The power board of a drone's motor controller gives off 96 W in hover, and its back must pass that heat to an aluminium housing. The board measures 144 × 77 mm. It is screwed to four corner lands, each 8.7 mm square, which hold it 0.4 mm above the floor of a recess that is 0.3 mm larger than the board all round. On the board's other side a foam block of 94 × 32 mm, squeezed between the transistors and a capacitor that lies on the lid, presses the board's middle towards the housing. From the board's centre, an indicator light passes through a 6 mm hole at 12 mm along and 20 mm across. The back of the board carries live copper, with peaks of 135 V, and small uneven solder points. Whatever fills the gap must conduct heat, insulate, and stay soft through years of vibration. 480 controllers are built each year.

The gap needs something that conducts heat but not current, and that follows an uneven surface. Grease would conduct well, but solder points could touch the housing through it. A pad of heat-conducting silicone keeps a solid layer between them.

The sheet is 0.5 mm thick. The lands squeeze it to 0.4 mm, a fifth, but only near the corners. The board is 2 mm thick and spans 134 mm from screw to screw, so less than 1 kPa bows it by the whole 0.1 mm, and the screws alone would leave the pad's middle almost without pressure. There the foam presses the board onto the pad, and must not be left out. Heat resistance grows with thickness: a gap for a 1 mm pad would double the temperature drop across it.

The pad covers the whole back of the board except for 9 mm notches at the corners, which clear the lands and let the screws clamp metal instead of rubber. Nothing insulates the board there, so the live copper on its back must stop short of the lands. A 6 mm hole lets the indicator's light through. Everything is a flat outline, so it is cut from sheet in one go.

CAD program (FreeCAD, mm):

```python
"""Thermal pad."""

import FreeCAD as App
import Part
from FreeCAD import Vector

AMBER_Y = 20
AMBER_HOLE = 6
ESC_BOARD_X = -12
ESC_BOARD = (144, 77)
GAP_PAD_T = 0.5
BOARD_CORNER = 5
BOARD_LAND = 4


def upright_edges(shape):
    return [e for e in shape.Edges if e.BoundBox.ZLength > GAP_PAD_T / 2]


def pad_plan(play=0):
    """The back of the board, less the lands in its corners."""
    land = 2 * (BOARD_CORNER + BOARD_LAND - play)
    length, width = ESC_BOARD[0] + 2 * play, ESC_BOARD[1] + 2 * play
    plan = Part.makeBox(length, width, GAP_PAD_T, Vector(-length / 2, -width / 2, 0))

    corner = Part.makeBox(land, land, GAP_PAD_T, Vector(-land / 2, -land / 2, 0))
    corner = corner.makeFillet(BOARD_LAND - play, upright_edges(corner))
    for x in (-ESC_BOARD[0] / 2, ESC_BOARD[0] / 2):
        for y in (-ESC_BOARD[1] / 2, ESC_BOARD[1] / 2):
            plan = plan.cut(corner.translated(Vector(x, y, 0)))

    outer = [
        e for e in upright_edges(plan)
        if abs(e.CenterOfMass.x) > ESC_BOARD[0] / 2 - 0.01
        or abs(e.CenterOfMass.y) > ESC_BOARD[1] / 2 - 0.01
    ]
    return plan.makeFillet(4 + play, outer)


hole = Part.makeCylinder(AMBER_HOLE / 2, GAP_PAD_T + 2, Vector(-ESC_BOARD_X, AMBER_Y, -1))
pad = pad_plan().cut(hole)

result = pad
Part.show(result)
```
